- Anchors the fixed end of a level guide post, on which a robot's suspension spring and its two travel stops sit.
- Datum: top of the chassis plate, midway between two M5 × 20 screws that stand 20 mm apart across the robot. Forward is positive.
- The same screws pass the 4 mm chassis and a 4 mm fork under it, and end in lock nuts 6.2 mm high.
- Post: 12 mm diameter, M6 thread in its end. Its axis is 32 mm above the plate, its end face 16.5 mm behind the datum, and it points forward.
- Load along the post: 37 N at rest, 350 N either way when the suspension meets a stop.
- Neighbours: a board shelf begins 12 mm ahead of the datum; a motor cable that moves lies 29 mm behind it.
- Dry indoor use. Two per robot, 6,000 a year.

The post needs an upright face and the screws need a level one, so an angle bent from one laser-cut strip is enough. Mild steel 4 mm thick leaves the M5 × 20 screws long enough to fill their lock nuts.

The upright stands behind the screws with its front face at the post's end. The foot runs forward from it and stops 9 mm past the screws, clear of the shelf. The inside bend radius is 4 mm, one thickness, and the screw heads stay clear of it.

At 350 N the foot bends most on the line of its two 5.5 mm holes: 350 N × 32 mm = 11.2 N m on (40 − 11) × 4² / 6 = 77 mm³, or 145 MPa. That settles the width of 40 mm. The upright ends 15 mm above the post's axis with its corners rounded to 10 mm. A 6.6 mm hole takes the post's M6 screw. The piece is tumbled and zinc plated.

The model, in CadQuery:

```python
"""Spring bracket. The origin lies on top of the chassis plate, 11 mm ahead of the brief's datum; X points forward and Z up."""

import cadquery as cq

CLEARANCE = {3: 3.4, 4: 4.5, 5: 5.5, 6: 6.6}  # ISO 273 medium
CHASSIS_Z = 79
CHASSIS_T = 4
CHASSIS_TOP = CHASSIS_Z + CHASSIS_T
PIVOT_X = 88
PIVOT_Z = 40
FORK_T = 4
FORK_SETBACK = 4
BRACKET_HOLES = [(-11, 10), (-11, -10)]  # from the middle of the fork
SPRING_Z = PIVOT_Z + 75
SEAT_T = 5
SPRING_X = PIVOT_X + SEAT_T / 2
BUMP_GAP = 11  # between the seat and each of its stops
DROOP_LENGTH = 18
SPRING_POST_X = SPRING_X - SEAT_T - BUMP_GAP - DROOP_LENGTH
BRACKET_WIDTH = 40


def folded(path, thickness, width):
    """An L-shaped strip bent along path, the (x, z) corners of its middle plane, with an inside radius of one thickness."""
    (back, top), (_, base), (front, _) = path
    t = thickness
    outer, inner = back - t / 2, back + t / 2
    bottom, floor = base - t / 2, base + t / 2
    return (
        cq.Workplane("XZ")
        .moveTo(front, bottom)
        .lineTo(outer + 2 * t, bottom)
        .tangentArcPoint((outer, bottom + 2 * t), relative=False)
        .lineTo(outer, top)
        .lineTo(inner, top)
        .lineTo(inner, floor + t)
        .tangentArcPoint((inner + t, floor), relative=False)
        .lineTo(front, floor)
        .close()
        .extrude(width / 2, both=True)
    )


BRACKET_BACK = SPRING_POST_X - FORK_T / 2 - (PIVOT_X - FORK_SETBACK)
BRACKET_PATH = [(BRACKET_BACK, SPRING_Z - CHASSIS_TOP + 15), (BRACKET_BACK, FORK_T / 2), (-2, FORK_T / 2)]

bracket_holes = cq.Workplane("XY").pushPoints(BRACKET_HOLES).circle(CLEARANCE[5] / 2).extrude(FORK_T)
spring_hole = (
    cq.Workplane("YZ", origin=(BRACKET_BACK, 0, SPRING_Z - CHASSIS_TOP))
    .circle(CLEARANCE[6] / 2)
    .extrude(FORK_T, both=True)
)

bracket = (
    folded(BRACKET_PATH, FORK_T, BRACKET_WIDTH)
    .faces(">Z")
    .edges("|X")
    .fillet(10)
    .cut(bracket_holes)
    .cut(spring_hole)
)

result = bracket
```
